At the tip of each wing of a towed vehicle a magnetometer lies on the upper face, and this part closes the tip and keeps the instrument from rolling off. The tip is a flat edge 16 mm thick; from its middle M6 thread it runs 215 mm forward and 175 mm aft, with further threads 170 mm forward and 140 mm aft. The magnetometer, 70 mm across and 2.2 kg, touches the tip's plane from 155 mm forward to 115 mm aft, with its axis 44 mm above the wing's middle, and two 12 mm bands at 120 and 40 mm forward pull it against the part and pass round the outside. Nothing here may disturb a magnetic reading; two are needed a year, for sea water.

The magnetometer needs a stop about as high as its own axis. A plate 90 mm high, centred on the wing, reaches 45 mm up and just passes the axis at 44 mm. It is the same above and below, so one piece fits either wing.

G10 glass laminate is neither magnetic nor conductive, so no eddy currents arise beside the sensor, and it doesn't corrode. The plate is 16 mm thick and 470 mm long, which covers the whole tip and the instrument.

Proud screw heads would catch passing lines, so they sit in counterbores 6.5 mm deep; 9.5 mm of laminate stays under each head. The bands run between the screws, with more than 25 mm to spare. The corners are rounded to 25 mm so that lines don't snag. A plate like this is milled from sheet in one setting, with the outline and the counterbores from the same side.

The model, in build123d:

```python
"""Tip plate."""

from build123d import *

WING_T = 16
TIP_PLATE = (470, 90)
TIP_SCREWS = [-170, 0, 140]
TIP_SINK = (11, 6.5)
CLEAR = {3: 3.4, 4: 4.5, 5: 5.5, 6: 6.6, 8: 9, 10: 11, 12: 13.5, 16: 17.5}


def polygon(points, radius=0):
    face = Face(Wire.make_polygon(points))
    face = face if face.normal_at().Z > 0 else -face
    return face.fillet_2d(radius, face.vertices()) if radius else face


def rounded(width, length, radius):
    return polygon([(-width / 2, -length / 2), (width / 2, -length / 2), (width / 2, length / 2), (-width / 2, length / 2)], radius)


with BuildPart() as tip:
    extrude(rounded(*TIP_PLATE, 25), WING_T)
    with Locations(*[(y, 0, WING_T) for y in TIP_SCREWS]):
        CounterBoreHole(CLEAR[6] / 2, TIP_SINK[0] / 2, TIP_SINK[1])

result = tip.part
```
